- Upright screen across a steel pan, through which rejected valves slide out of a guarded machine. Valves must pass; a hand must not. 2 a year.
- Datum: middle of the screen's foot, on the pan's floor. The pan is 340 mm wide inside, with 2 mm sides, and 156 mm high here.
- Seven lanes cross the screen at 50 mm pitch, the fourth at the middle. Each is a pair of 4 mm steel blades, 12 mm apart, falling toward the operator at 25°.
- The blades' upper edges cross the screen 116 mm above the floor. They are fitted from below.
- Valves hang on these edges: heads 30 mm across, stems 6 mm thick, reaching about 91 mm down.
- The blades need a gauge for their spacing while the pan is put together.
- Oily; hands push against it.
- Behind the screen a robot sets the valves on the blades, about 225 mm away or more. Its lowered gripper can come nearer.

Each lane gets an opening shaped like the valve. A window 34 mm wide and 24 mm high lets the 30 mm head through, starting 2 mm below the blades' edges. Under it a 20 mm slot runs down to the foot for the stem.

That slot is 4 + 12 + 4 mm wide, exactly a pair of blades. So the screen can go into the welding jig first and set the blades' spacing. The slots are open at the foot, so the blades slide in from below. A 12 mm spacer presses each pair against the sides of its slot until it is welded. Once they are in, 12 mm remains between them and 20 mm below them, with 30 mm teeth between the slots.

Above the blades, 34 × 22 mm of each window stays open. A hand does not pass, but fingers do. ISO 13857 asks for 200 mm from such an opening to the nearest danger, and for 120 mm from the 20 mm slots. The screen alone does not secure that: before the machine runs, the robot's safety-rated zone limit must be set to keep the lowered gripper and its valve at least 200 mm from the windows.

The screen is 344 mm wide, which covers the edges of the pan's sides, and 156 mm high. It is laser-cut from 2 mm S235, which welds to the pan's floor and sides. Inside corners have a 2 mm radius. Blackening follows with the whole welded pan.

CAD program (CadQuery, mm):

```python
"""Pan baffle. A comb across the pan's mouth: the valves pass it, a hand does not (ISO 13857).

Drawn lying flat, from the middle of its foot: y is up in the machine, and z points to the operator."""

from math import cos, radians
import cadquery as cq

INNER_TOP = 910
PANE_GAP = 4
TRACK_GAP = 12
CHUTE = (350, -15, 672)
CHUTE_FALL = 25
LANES = 7
LANE_PITCH = 50
LANE_X = [(k - (LANES - 1) / 2) * LANE_PITCH for k in range(LANES)]
BLADE_T = 4
BLADE_LEG = 105
GATE_TOP = 20
PAN_T = 2
PAN_W = 340
PAN_SIDE_FROM = 410
PAN_TOP, BAFFLE_WINDOW = INNER_TOP - PANE_GAP, (34, 24)  # a window passes a valve's head
CHUTE_AT = cq.Location(CHUTE, (1, 0, 0), CHUTE_FALL)


def chute_side(along, above):
    return (CHUTE_AT * cq.Location((0, along, above))).toTuple()[0][1:]


foot, lintel = chute_side(PAN_SIDE_FROM, -BLADE_LEG)[1], (BLADE_LEG + GATE_TOP) / cos(radians(CHUTE_FALL))
height = PAN_TOP - foot

windows = (
    cq.Workplane("XY")
    .pushPoints([(x, lintel - BAFFLE_WINDOW[1] / 2) for x in LANE_X])
    .rect(*BAFFLE_WINDOW)
    .extrude(PAN_T)
)
slots = (
    cq.Workplane("XY")
    .pushPoints([(x, lintel / 2) for x in LANE_X])
    .rect(TRACK_GAP + 2 * BLADE_T, lintel)
    .extrude(PAN_T)
)
baffle = (
    cq.Workplane("XY")
    .center(0, height / 2)
    .rect(PAN_W + 2 * PAN_T, height)
    .extrude(PAN_T)
    .cut(windows)
    .cut(slots)
    .edges("|Z")
    .filter(lambda e: abs(e.Center().x) < PAN_W / 2)
    .fillet(2)
)

result = baffle
```
